- Purpose: keep fingers and loose cord out of an upright chain drive on a vehicle lift.
- The drive stands in a bracket 84 mm long and 50 mm wide over its two 4 mm side walls. The top is closed; the front and rear ends are open.
- Datum: the top of the sheet cover on which the bracket seems to stand. The bracket's top is 115.5 mm above it.
- At the rear end the cover is cut away, and the opening goes on down to an end plate 13.5 mm below datum.
- Fixing: one side wall has M4 threads at mid-length, 40.5 and 98.5 mm up. The upper screw also holds a cord clip.
- The motor is on the other wall, so nothing may wrap round that side.
- It must come off for work on the chain.
- No load but a hand or a knock. Damp air.
- 1,500 a year.

Two open ends and one free wall between them suggest a single U. Its back lies on the free wall and its legs close the ends, so one piece and two screws do the job, and the motor stays in place when it comes off.

With only hands and knocks to resist, 1.5 mm S235 sheet is enough, laser cut, bent and powder coated. The U is 86 mm wide inside, 1 mm clear of the bracket at each end. Its legs are 47 mm deep and stop 0.5 mm short of the motor wall's inner face, so no finger gets in beside them.

It starts 2.5 mm above the cover and ends level with the bracket's top. The rear leg has a 12 mm skirt that reaches down through the cut in the cover, to 4 mm above the end plate. The two 4.5 mm holes leave some room to settle the sheet on its threads.

The part in FreeCAD (millimetres):

```python
"""Chain guard. Closes the motor bracket in front and behind

z = 0 is the guard's lower edge, 2.5 mm above the top of the cover; x runs to the rear, y from the free wall to the motor wall.
AXLE_Z, STAGE_TOP, BRACKET_TOP, GUARD_Z and GUARD_SCREW_ZS count from the lift's own zero, 199.5 mm below the top of the cover.
"""

import FreeCAD as App
import Part
from FreeCAD import Vector

CLEAR = {3: 3.4, 4: 4.5, 5: 5.5, 6: 6.6, 10: 10.5, 12: 13}
AXLE_Z = 168
STAGE_Y = 222
STAGE_L = 837
BEAM_H = 60
STAGE_REAR = STAGE_Y + STAGE_L
STAGE_TOP = AXLE_Z + BEAM_H / 2
COVER_T = 1.5
BRACKET_W = 50
BRACKET_Y = 975
BRACKET_TOP = 315
GUARD_Z = STAGE_TOP + 4
GUARD_SKIRT = 12
GUARD_SCREW_ZS = (240, 298)


def rounded_box(w, h, length, r, y):
    """Box from y on, centred in x, with its two upright edges at y rounded."""
    box = Part.makeBox(w, h, length, Vector(-w / 2, y, 0))
    edges = [
        e
        for e in box.Edges
        if e.BoundBox.ZLength > length / 2 and e.BoundBox.YMax < y + h / 2
    ]
    return box.makeFillet(r, edges)


def channel(w, h, t, r, length):
    """Bent channel, by its outside sizes; the back lies on the x axis."""
    inside = rounded_box(w - 2 * t, h - t, length, r, t)
    return rounded_box(w, h, length, r + t, 0).cut(inside)


width = STAGE_REAR - BRACKET_Y + 2 * COVER_T + 2
guard = channel(width, BRACKET_W - 3, COVER_T, COVER_T, BRACKET_TOP - GUARD_Z)

# reaches down to the end plate
skirt = Part.makeBox(
    COVER_T, BRACKET_W - 9, GUARD_SKIRT, Vector(width / 2 - COVER_T, 6, -GUARD_SKIRT)
)

screws = [
    Part.makeCylinder(CLEAR[4] / 2, BRACKET_W, Vector(0, 0, z - GUARD_Z), Vector(0, 1, 0))
    for z in GUARD_SCREW_ZS
]

result = guard.fuse(skirt).cut(screws).removeSplitter()
Part.show(result)
```
